- The left side of a driverless truck's lift-off hood, from the flat front round to the rear. Sizes: mm left of the truck's centre / mm forward of the fork heel; heights above floor. Left is as seen from the front, looking toward the fork tips.
- It joins a front panel, inner face ending at 362.7 / 288.1, and a rear panel ending at 399.3, inner face 4 behind the heel. The deck's underside, at 257, closes it above.
- Inside, the frame has corners at 458.4 / 252, 458.4 / 126 and 395 / 40. Behind 126 forward it is full width up to 174.
- A skirt below ends at height 100. Its outer face is at 480.5.
- At the front corner a shelf of the frame, from 101 to 107 high, reaches out to 372 / 282, 474 / 248 and 474 / 216. Under it hangs an acrylic lens, its top at 101, which runs beneath the panel from 410 / 272 round the corner to 477 / 220.
- A scanner arch's leg stands outside, from 460.4 outward, between 65.5 and 110 forward.
- It helps to hold up the deck, which bears a person's step. Bumps are frequent, and hands touch the edges.
- The hood is white. 300 a year.

The panel has to go round the frame's front corner, then duck inside the arch's leg. One strip of 1.9 mm DC01 does this with three bends, so the only seams are at its two ends and under the deck. A step of 1,000 N at the middle of its 400 mm length would bend even a strip as shallow as its rear part, 81 mm, by only 48 MPa, against a yield of at least 140 MPa.

From the front panel it slants out to 477.1 mm, runs straight back for 105 mm, then cuts inward to 399.3 mm and on to the rear panel. The slant inward passes 3.4 mm outside the frame's corner and almost 6 mm inside the leg. The outer face lies 1.5 mm inside the skirt's, so the thicker skirt meets a bump first.

The lower edge is at 102 mm, just above the skirt and 1 mm clear of the lens. At 101 mm it would have no gap to the lens, and a step or a bump would load the acrylic. The front panel's designer is asked for a lower edge at 102 mm too, so that the line runs on. From 161 mm forward this panel's edge steps up to 176 mm, because behind there the panel crosses the full-width part of the frame. Inside bend radii are 2 mm. Outer cut edges are broken by 0.3 mm for hands and paint; the inner ones are left for welding at the ends and under the deck. The inner edges along the bottom and up the step are not welded, and would stay sharp where fingers reach under to lift the hood, so they are broken by 0.3 mm too, before painting.

CAD program (CadQuery, mm):

```python
"""Left panel, drawn as the right one and mirrored.

x = 0 is the truck's centre, y = 0 the fork heel and z = 0 the floor; left and forward are negative.
"""

import cadquery as cq

T2 = 1.9
T3 = 3.04
DECK_Z = 260
SHELL_Z = 102  # 1 clear of the corner lens
STEP_Z = 176
FRONT_Y, FRONT_X = -288.1, 362.7  # inside of the shell's flat front
CORNER_Y, SIDE_X, SIDE_Y = -250.6, 477.1, -145.6  # inside of its side, between the cut corners
REAR_X, CUT_Y = 399.3, -40  # behind its cut rear corners the shell runs on to the heel
HOOD_GAP = 4
STEP_Y = -161
SHELL_R = 2
EDGE_BREAK = 0.3  # on the outer cut edges and the free inner ones, which are brushed to it by hand


def mirrored(points):
    """The right half of an outline, and its left half after it."""
    return points + [(-x, y) for x, y in reversed(points)]


def beside(points, gap):
    """The line that runs gap to the right of a line of straights."""
    ways = [(cq.Vector(*q) - cq.Vector(*p)).normalized() for p, q in zip(points, points[1:])]
    sides = [cq.Vector(w.y, -w.x) for w in ways]
    moved = [
        cq.Vector(*p) + (a + b) * (gap / (1 + a.dot(b)))
        for p, a, b in zip(points, sides[:1] + sides, sides + sides[-1:])
    ]
    return [(p.x, p.y) for p in moved]


def upright_at(points):
    """Picks the upright edges that stand on the points."""
    def stands(edge):
        c = edge.Center()
        return any(abs(c.x - x) < 0.01 and abs(c.y - y) < 0.01 for x, y in points)

    return stands


def cut_edges(sheet, t):
    """Where the cut faces of a sheet meet its two sides."""
    def across(edge):
        return abs(edge.Length() - t) < 1e-3

    return [
        edge
        for face in sheet.faces().vals() if any(map(across, face.Edges()))
        for edge in face.Edges() if not across(edge)
    ]


INSIDE = [(FRONT_X, FRONT_Y), (SIDE_X, CORNER_Y), (SIDE_X, SIDE_Y), (REAR_X, CUT_Y), (REAR_X, HOOD_GAP)]
OUTSIDE = beside(INSIDE, T2)
PANEL_TOP = DECK_Z - T3

# the last bend turns the other way
panel = (
    cq.Workplane("XY", origin=(0, 0, SHELL_Z))
    .polyline(INSIDE + OUTSIDE[::-1]).close()
    .extrude(PANEL_TOP - SHELL_Z)
    .edges("|Z").filter(upright_at(INSIDE[1:3] + OUTSIDE[3:4])).fillet(SHELL_R)
    .edges("|Z").filter(upright_at(OUTSIDE[1:3] + INSIDE[3:4])).fillet(SHELL_R + T2)
)

panel = panel.cut(
    cq.Workplane("XY", origin=(0, STEP_Y, 0)).box(500, 20 - STEP_Y, STEP_Z, centered=False)
)

# on the outside, and inside along the bottom and the step; the inner ends and top are welded
inside = cq.Workplane("XY").polyline(mirrored(beside(INSIDE, T2 / 2))).close().extrude(DECK_Z).solids().val()
broken = [
    e for e in cut_edges(panel, T2)
    if not inside.isInside(e.positionAt(0.5)) or e.BoundingBox().zmax < STEP_Z + 1
]
panel = panel.newObject(broken).chamfer(EDGE_BREAK)

result = panel.mirror("YZ")
```
